This cover shields the left flank of a quadcopter from grass and fingers. It must come off quickly for repairs.

x runs aft, y left from the centre plane, z up from the ground. Posts 5 mm across stand at x = -39, 12 and 63, y = 11.2, from z = 17.5 to 40.5. A pod's flank at y = 14 is held through the cover by an M2 screw at x = 99.3, z = 21.6. A nose cheek ends on the line from x = -80.7, z = 8 to x = -66.3, z = 32.

Motor leads enter near x = -33 and x = 7, at z = 21. A 20 mm strap crosses the top edge at x = -11. A finned video unit, x = 20 to 53, z = 19 to 32, reaches y = 16.8 and needs air. Lights on a strip at z = 35, x = -44 to 28, must show. The strip is glued to a plastic guide, 1.2 mm thick, which is glued inside the cover, leads the light to the openings and fills them with 0.2 mm of play all round. The strip's lead lets the cover come 30 mm away before it must be unplugged. Propellers of 65 mm radius turn about x = -51.7, y = 89 and about x = 87, y = 83.5, above z = 33. Falls from 1 m. 2,000 a year.

The cover is a large thin shell that snaps on, so I mould it in ABS with a 1.5 mm wall.

Four open eyes reach in from the wall and grip the three posts. Their bore is 5.1 mm, and the throat, facing inboard, is 4.4 mm wide: each lip yields 0.3 mm as it passes a post. With the pod's screw out and the blades of both propellers turned clear, the cover pulls straight off sideways; the strip's lead is unplugged before the cover is 30 mm away. The ear round that screw is thickened to 3.1 mm, because it carries the pod; 1.2 mm remains under the sunken head.

The main face lies 19.3 mm from the centre plane. Aft it draws in to 16.5 mm, as the rear propeller's edge comes to 18.5 mm; 2 mm is tight, and the upper edge leans inward too.

Two flares stand out over the incoming motor leads. A window bares the fins, and a 22 mm notch in the top edge takes the strap. Seven slanted openings let the light out. The front edge follows the cheek about 0.5 mm away.

The part in build123d (millimetres):

```python
"""Left cover. The left side lies at negative y here: the brief's y = 14 is y = -14."""

import math
from functools import cache
from build123d import *

BOTTOM_Z = 6.5
PLATE_T = 2.5
ARM_T = 6
ARM_Z = BOTTOM_Z + PLATE_T
DECK_Z = ARM_Z + ARM_T
FLOOR_Z = DECK_Z + PLATE_T
STANDOFF_L = 23
TOP_Z = FLOOR_Z + STANDOFF_L
POST_X, POST_Y = (-39, 12, 63), 11.2
M2_CLEAR = 2.2
DRAFT = 1
COVER_WALL = 1.5
LIGHT_PLAY = 0.1
COVER_SECTION = [(19.3, 5), (19.3, 33), (16.9, 41.5)]
COVER_PLAN = [(-80, 17.3), (-69, 17.3), (-46, 19.3), (58, 19.3), (76, 16.5), (110, 16.5)]
POD_SCREW, EAR_R, EAR_RECESS, EAR_SEAT_Y = (99.3, 21.6), 4.2, 4.6, 15.2
EAR_LINING, EAR_LINING_T = [(68, 16), (68, 27), (105, 27), (105, 16)], 1  # thickens the ear that carries the pod
COVER_OUTLINE = [(-68.7, TOP_Z), (-28.5, TOP_Z), (-26.5, 41.4), (-22.5, 41.4), (-22, 39), (0, 39), (0.5, 41.4), (4, 41.4), (5.5, TOP_Z), (67, TOP_Z),
                 (72, 40), (72, 37.3), (76.5, 37.8), (79.5, 33), (78, 30), (78.5, 25), (99.3, 25),
                 (99.3, 17.4), (86, 18.2), (66, 18.4), (66, 15.5), (46, 15.5), (45, 17.6), (23.6, 17.6), (22.4, 19.2), (19.7, 19.2), (17.5, 22), (13.8, 25.6), (-1, 25.6), (-3, 17.6), (-3.5, 10), (-24, 10), (-24, 20),
                 (-26, 25.6), (-40.5, 25.6), (-49, 15.3), (-53, 15), (-53, 11), (-66, 11), (-75.7, 15.4), (-65.8, 31.9), (-65.8, 34.6)]
COVER_LIP = [(-78, 14), (-73.5, 13), (-66, 24), (-64.5, 33), (-68, 33)]
COVER_WINDOW = [(24.3, 22.5), (33.3, 35), (56, 35), (56.5, 30), (47.5, 22.5)]
COVER_LAYERS = [(0.5, [(-73.5, 13), (-66, 24), (-50, 27.5), (-37, 40), (-35, 41), (-35, 24), (-49, 9), (-70, 9)]),
                (1, [(-66, 9), (-64, 14.3), (-54, 24.7), (-50, 25.8), (-42, 34.3), (-35.2, 36.5), (-33, 29), (-40, 24), (-50, 9)]),
                (0.6, [(16.5, 34), (16.5, 41), (57, 41), (55.5, 34)]),
                (0.4, [(-26, 38.3), (-26, 42), (9, 42), (9, 38.3)]),
                (0.6, [(89, 22.3), (92, 22.3), (95, 17), (105, 17), (105, 26), (89, 26)])]
COVER_FACETS = [([(-34.5, 39), (-26, 39), (-24, 35.3), (-29.5, 29.5), (-34.5, 29.5)], 18.2, [(-34, 38.4, 19.2), (-27.5, 38.4, 19.2), (-33.2, 30.6, 20.6), (-34, 30.6, 20.6)]),
                ([(-30, 27.4), (13, 33.7), (18, 35.2), (33, 35.2), (24, 22.5), (20, 18), (-6, 19), (-15, 22.7)], 19.1, [(-13, 28.6, 20.7), (15.5, 33.5, 20.7), (29, 33.5, 20.7), (21.5, 23.5, 20.7), (-9, 24, 20.7)]),
                ([(-24.5, 23), (-2.5, 23), (-2.5, 9), (-24.5, 9)], 19.1, [(-21, 21, 20.8), (-6.5, 21, 20.8), (-5, 16, 20.8), (-9, 11.5, 20.8), (-23, 11.5, 20.8)]),
                ([(31.3, 35), (33.3, 35), (40.3, 40.5), (38.3, 40.5)], 17.7, [(32.6, 35.4, 20), (39.2, 40.2, 18.7)]),
                ([(44.5, 15), (44.5, 19.3), (62, 34), (76, 30), (70, 19), (66, 15)], 17.6, [(47.5, 19.7, 20.4), (62.5, 32.5, 20), (62, 24, 19.8)]),
                ([(55, 26), (77.5, 34.3), (79.5, 33), (77, 28), (70, 24), (57, 22.5)], 16.6, [(57, 26.3, 21), (76.5, 33.4, 17.1), (75, 28.8, 18.2), (68, 26.3, 19.5)]),
                ([(58, 35), (72, 39.5), (76, 37.5), (72, 34.5)], 17, [(60.5, 35.6, 19.5), (71.5, 36, 18)])]
COVER_FLARES = [[(-40.5, 26.6, 18), (-24.5, 26.6, 18), (-40, 26.3, 19.8), (-25, 26.3, 19.8), (-38.3, 22.9, 23.3), (-28, 22.9, 23.3), (-38.2, 22.2, 22.6), (-28.1, 22.2, 22.6), (-40.5, 25.3, 18), (-24.5, 25.3, 18)],
                [(-2.5, 27.2, 18), (11.8, 27.2, 18), (-2, 26.9, 20.6), (11.2, 26.9, 20.6), (1, 23, 23.8), (16, 23, 23.8), (1.1, 22.3, 23.1), (16, 22.3, 23.1), (-2.5, 25.4, 18), (13, 25.4, 18)]]
COVER_DENT = [(-17.5, 27.2), (-13.5, 27.7), (-10.3, 25.3), (-13, 23.8)]
COVER_SEAM_X, COVER_GROOVE, COVER_SLASHES, COVER_SLASH = -35, 0.45, (72, 76.3, 80.6), [(0, 20.3), (2.2, 20.3), (6.2, 24.2), (4, 24.2)]
COVER_RIB_GROOVES, SKIRT_Y, SKIRT_SEAM = (-33.6, -32.2), 20.8, [(-21.8, 11.9), (-9.3, 11.9), (-9.3, 12.5), (-13.6, 12.5), (-13.6, 13.7), (-14.2, 13.7), (-14.2, 12.5), (-21.8, 12.5)]
EYE_R, EYE_T, EYE_BORE = 3.9, 2, 5.1  # open eyes snap on the standoffs: with its pod screw out, a cover pulls off sideways
EYE_THROAT = [(2.2, 0), (2.2, 1.5), (3.4, 4.5)]  # half width, distance inboard of the standoff
COVER_EYES = [(POST_X[0], TOP_Z - EYE_T), (POST_X[1], TOP_Z - EYE_T), (POST_X[1], 27.3), (POST_X[2], FLOOR_Z)]
COVER_LEDGES = [(-20, -7, FLOOR_Z, 16.2), (21, 30.5, TOP_Z - 1.2, 14.6)]
LAMP, LAMP_AT, LAMP_STEP = [(0, 0), (4.6, 0), (7.6, 4), (3, 4)], (-53.2, 19), (4.8, 5.3)
LIGHTS = [*([(LAMP_AT[0] + k * LAMP_STEP[0] + x, LAMP_AT[1] + k * LAMP_STEP[1] + z) for x, z in LAMP] for k in range(3)),
          [(-24.7, 32), (-13.3, 33.4), (-13.3, 34.2), (-22.8, 34.2)], [(-31.8, 27.9), (12, 34.4), (10.3, 35.8), (7, 35), (-31.8, 29)],
          [(23.3, 37), (33.7, 37), (35.6, 38.5), (24.8, 38.5)], [(37.6, 37), (55, 37), (55.6, 38.1), (39, 38.1)]]
SLOPE = math.tan(math.radians(DRAFT))


def both(half):
    """A whole outline from the half at +y."""
    return [*half, *((x, -y) for x, y in reversed(half))]


def pairs(points):
    """Each point and its mirror image across the centre plane."""
    return [(p[0], side * p[1], *p[2:]) for p in points for side in (-1, 1)]


def left(y):
    """The upright plane y to the left of the centre plane; it faces outward."""
    return Plane.XZ.offset(y)


def level(z):
    return Plane.XY.offset(z)


def outline(points, plane=Plane.XY, radius=0, grow=0):
    with BuildSketch(plane) as sketch:
        Polygon(*points, align=None)
        if radius:
            fillet(sketch.vertices(), radius)
        if grow:
            offset(amount=grow, kind=Kind.ARC if radius else Kind.INTERSECTION)
    return sketch.sketch


def discs(centres, d, plane=Plane.XY):
    with BuildSketch(plane) as sketch:
        with Locations(*centres):
            Circle(d / 2)
    return sketch.sketch


POSTS = pairs([(x, POST_Y) for x in POST_X])


@cache
def crown(inset=0, reach=1):
    """All that lies inboard of the left cover's main surface less inset, running on by reach past its ends."""
    plan = [(COVER_PLAN[0][0] - reach, COVER_PLAN[0][1]), *COVER_PLAN[1:-1], (COVER_PLAN[-1][0] + reach, COVER_PLAN[-1][1])]
    section = [(COVER_SECTION[0][0], COVER_SECTION[0][1] - reach), *COVER_SECTION[1:], (COVER_SECTION[-1][0], COVER_SECTION[-1][1] + reach)]
    (x0, _), (x1, _), (_, z0), (_, z1) = plan[0], plan[-1], section[0], section[-1]
    with BuildPart() as part:
        extrude(outline([(x0, reach), *((x, inset - y) for x, y in plan), (x1, reach)], level(z0)), z1 - z0)
        extrude(outline([(reach, z0), *((inset - y, z) for y, z in section), (reach, z1)], Plane.YZ.offset(x0)), x1 - x0, mode=Mode.INTERSECT)
    return part.part


def through(points, grow=0):
    """An outline drawn through the whole left side."""
    with BuildPart() as part:
        extrude(outline(points, left(1), grow=grow), 30)
    return part.part


def standing(points):
    """The faceted body on the left side that spans (x, z, distance from the centre plane) corners."""
    with BuildPart() as part:
        ConvexPolyhedron([(x, -y, z) for x, z, y in points])
    return part.part


@cache
def cover_skin():
    with BuildPart() as part:
        add(crown())
        for rise, points in COVER_LAYERS:
            add(crown(-rise) & through(points))
        for foot, y, peaks in COVER_FACETS:
            add(standing([*((x, z, depth) for x, z in foot for depth in (12, y)), *peaks]))
        with BuildSketch(left(1)):
            Polygon(*COVER_OUTLINE, align=None)
            with Locations(POD_SCREW):
                Circle(EAR_R)
            Polygon(*COVER_WINDOW, align=None, mode=Mode.SUBTRACT)
        extrude(amount=30, mode=Mode.INTERSECT)
    return part.part


def cover_eye(x, z):
    """A lug that reaches in from the wall and snaps round a standoff."""
    wall, tip = COVER_SECTION[0][0], POST_Y - EYE_R
    lean = (wall - tip) * SLOPE * 0.6
    with BuildPart() as part:
        with BuildSketch(level(z)):
            with Locations((x, -POST_Y)):
                Circle(EYE_R)
            Polygon((x - EYE_R, -POST_Y), (x + EYE_R, -POST_Y), (x + EYE_R + 0.4, -wall), (x - EYE_R - 0.4, -wall), align=None)
        extrude(amount=EYE_T)
        extrude(outline([(-wall, z - lean / 3), (-tip, z + lean / 1.5), (-tip, z + EYE_T - lean / 1.5), (-wall, z + EYE_T + lean / 3)], Plane.YZ.offset(x)), 6, both=True, mode=Mode.INTERSECT)
        add(crown(COVER_WALL / 2), mode=Mode.INTERSECT)
        extrude(outline([(x + w, reach - POST_Y) for reach, w in both([p[::-1] for p in EYE_THROAT])]), TOP_Z + 1, mode=Mode.SUBTRACT)
    return part.part


@cache
def make_left_cover():
    seams = [[(x - 0.3, z), (x + 0.3, z), (x + 0.3, 42), (x - 0.3, 42)] for x, z in ((COVER_SEAM_X, 35), *((x, 39.1) for x in COVER_RIB_GROOVES))]
    with BuildPart() as part:
        add(cover_skin())
        add([standing(flare) for flare in COVER_FLARES])
        add(crown(COVER_WALL), mode=Mode.SUBTRACT)
        add((cover_skin() & through(EAR_LINING)) - crown(COVER_WALL + EAR_LINING_T))
        add([through(light, LIGHT_PLAY) for light in LIGHTS], mode=Mode.SUBTRACT)
        for groove in (*seams, COVER_LIP, *([(x0 + x, z) for x, z in COVER_SLASH] for x0 in COVER_SLASHES)):
            add(through(groove) - crown(COVER_GROOVE), mode=Mode.SUBTRACT)
        add(through(COVER_DENT) - crown(-0.6), mode=Mode.SUBTRACT)
        extrude(outline(SKIRT_SEAM, left(SKIRT_Y - COVER_GROOVE)), 1, mode=Mode.SUBTRACT)
        for x0, x1, z, y in COVER_LEDGES:
            add(through([(x0, z), (x1, z), (x1, z + 1.2), (x0, z + 1.2)]) & crown(COVER_WALL / 2) - Pos(0, -y, 0) * Solid.make_box(200, 30, 50, Plane((-100, 0, 0))))
        for x, z in COVER_EYES:
            add(cover_eye(x, z))
        extrude(discs(POSTS[::2], EYE_BORE), TOP_Z, mode=Mode.SUBTRACT)
        extrude(discs([POD_SCREW], M2_CLEAR, left(0)), 20, mode=Mode.SUBTRACT)
        extrude(discs([POD_SCREW], EAR_RECESS, left(EAR_SEAT_Y)), 5, mode=Mode.SUBTRACT)
    return part.part


result = make_left_cover()
```
